Inside a drone's elevon, ribs hold the two lined skins apart, and one in each pair also carries the middle hinge bearing. Seen from the hinge line, the room has a round nose of 20 mm radius; behind it, between the liners, it tapers from 18.4 mm above and below the chord to 2.6 mm at 140 mm aft; the section is symmetric. The bearing is 12 mm in diameter and 3 mm wide, centred on the hinge line, and brings about 20 N. The plain rib of the pair lets the 4 mm hinge rod pass. Each elevon has two such ribs and the aircraft has two such elevons, so 160 are needed a year, preferably of one pattern.

One flat pattern can do both jobs: a 12.1 mm hole on the hinge line takes the bearing in one rib, and lets the rod through with room to spare in the other. I cut it by laser from 3 mm plywood, which matches the bearing's width and takes epoxy well.

The outline follows the liners and ends 140 mm behind the hinge, because a point further aft would be too thin to bond. Two holes lighten it, 20 mm across at 28 mm and 12 mm across at 61 mm aft. They leave nearly 6 mm of wood above and below, and 12 mm between the bearing and the first hole, which is ample for 20 N. The symmetric shape fits either way up.

CAD program (CadQuery, mm):

```python
"""Inner elevon rib. y runs aft from the wing's leading edge, so the hinge line lies at y = 364; z = 0 is the chord. The stations x count from the aircraft's middle, but the plywood is drawn about x = 0."""

import math
import cadquery as cq

SEAM = 935
TIP_SEAM = 1850
CHORD, TIP_LE, TIP_TE = 538, 40, 407
THICKNESS, CAMBER, CAMBER_END = 0.12, 0.3, 0.66  # share of the chord; slope of the camber line at the nose; share of the chord where the camber ends
SKIN = 0.4
THIN_LINER = 2
BOND = 0.08
RIM = 0.08
BED = SKIN + BOND  # depth of all that is bonded under a skin
SLOT_PLAY = 0.15
PLY = 3
OUTER_RIBS = (1081, 1310, 1545)
HINGE_RIBS = {"inner": 580, "outer": OUTER_RIBS[1]}  # x of the wing's ribs that hold an elevon's middle hinge
ELEVONS = {  # first and last x, y of the hinge at the first, its sweep, length of the servo's pushrod
    "inner": (102, 876, 364, 0, 86),
    "outer": (989, 1775, 358, 3.5, 150),
}
ELEVON_RIBS = {"inner": (HINGE_RIBS["inner"] + 7.5, 345), "outer": (HINGE_RIBS["outer"] + 7.5, 1545)}  # the first bears the middle hinge
BEARING = (12, 3)


def sin(degrees):
    return math.sin(math.radians(degrees))


def cos(degrees):
    return math.cos(math.radians(degrees))


def steps(a, b, count):
    return [a + (b - a) * k / count for k in range(count + 1)]


def outline(*runs):
    """A closed wire: a spline through each run of points, and a straight line from the last run to the first."""
    wire = cq.Workplane("YZ")
    for run in runs:
        wire = wire.spline(run, parameters=list(range(len(run))))
    return wire.close()


def plan(x):
    """y of the wing's leading and trailing edge."""
    t = max(0, (x - SEAM) / (TIP_SEAM - SEAM))
    return TIP_LE * (0.3 * t + 0.7 * t * t), CHORD + (TIP_TE - CHORD) * (0.6 * t + 0.4 * t * t)


def foil(chord, s, side):
    """A point of the wing section at s squared of the chord: camber in front, a symmetric wedge behind."""
    u = s * s
    camber = CAMBER * u * max(0, 1 - u / CAMBER_END) ** 2
    half = 5 * THICKNESS * (0.2969 * s - 0.126 * u - 0.3516 * u**2 + 0.2843 * u**3 - 0.1036 * u**4)
    return chord * u, chord * (camber + side * half) + side * (SKIN + RIM) * u


def under_face(edges, s, side, depth):
    """The point (y, z) that lies depth under the upper (side 1) or lower (-1) face, at s squared of the chord."""
    le, te = edges
    (y, z), (ya, za), (yb, zb) = (foil(te - le, s + e, side) for e in (0, -1e-5, 1e-5))
    run = math.hypot(yb - ya, zb - za)
    return le + y + side * depth * (zb - za) / run, z - side * depth * (yb - ya) / run


def chord_root(edges, y):
    return math.sqrt(min(max((y - edges[0]) / (edges[1] - edges[0]), 0), 1))


def contour(edges, side, depth=0.0, y0=-1e3, y1=1e3, count=22):
    """Points of one face between y0 and y1, depth under it."""
    return [under_face(edges, s, side, depth) for s in steps(chord_root(edges, y0), chord_root(edges, y1), count)]


def height(x, y, side, depth=0.0):
    return contour(plan(x), side, depth, y, y, 1)[0][1]


def hinge_y(name, x):
    first, _, y, sweep, _ = ELEVONS[name]
    return y - (x - first) * math.tan(math.radians(sweep))


def elevon_runs(name, x, depth):
    """The round nose and the flank of an elevon's upper half."""
    y, te = hinge_y(name, x), plan(x)[1]
    slope = math.degrees(math.atan((height(x, y - 1, 1) - height(x, y + 1, 1)) / 2))
    radius = height(x, y, 1) * cos(slope)
    flank = contour(plan(x), 1, depth, y + radius * sin(slope), te - depth, 8)
    nose = [(y - (radius - depth) * cos(a), max((radius - depth) * sin(a), RIM)) for a in steps(0, 90 + slope, 8)]
    return nose[:-1] + flank[:1], flank


def elevon_round(name, x, depth, short):
    """Lower flank, nose and upper flank, depth under an elevon's faces; they end short of the trailing edge."""
    nose, _ = elevon_runs(name, x, depth)
    upper = contour(plan(x), 1, depth, elevon_runs(name, x, 0)[0][-1][0], plan(x)[1] - short, 8)
    under = lambda run: [(y, -z) for y, z in run]
    front = [(nose[0][0], 0), *nose[1:-1], upper[0]]
    return under(upper[::-1]), under(front[:0:-1]) + front, upper


def panel(x):
    return "inner" if x < SEAM else "outer"


def slot_width(name):
    """Of a mortise where a rib and the rear spar cross."""
    return PLY * (1 + math.tan(math.radians(ELEVONS[name][3]))) + SLOT_PLAY


def bearing_hole(x):
    return hinge_y(panel(x), x), BEARING[0] + 0.1


x = ELEVON_RIBS["inner"][0]

name = panel(x)
y0, y1 = hinge_y(name, x), plan(x)[1]
depth = BED + THIN_LINER + BOND + (slot_width(name) - PLY - SLOT_PLAY) / 2
plate = outline(*elevon_round(name, x, depth, 34))
for y, d in [bearing_hole(x)] + [(y, 2 * int(height(x, y, 1)) - 16) for y in (round(y0 + share * (y1 - y0)) for share in (0.16, 0.35))]:
    plate = plate.moveTo(y, 0).circle(d / 2)

result = plate.extrude(PLY / 2, both=True)
```
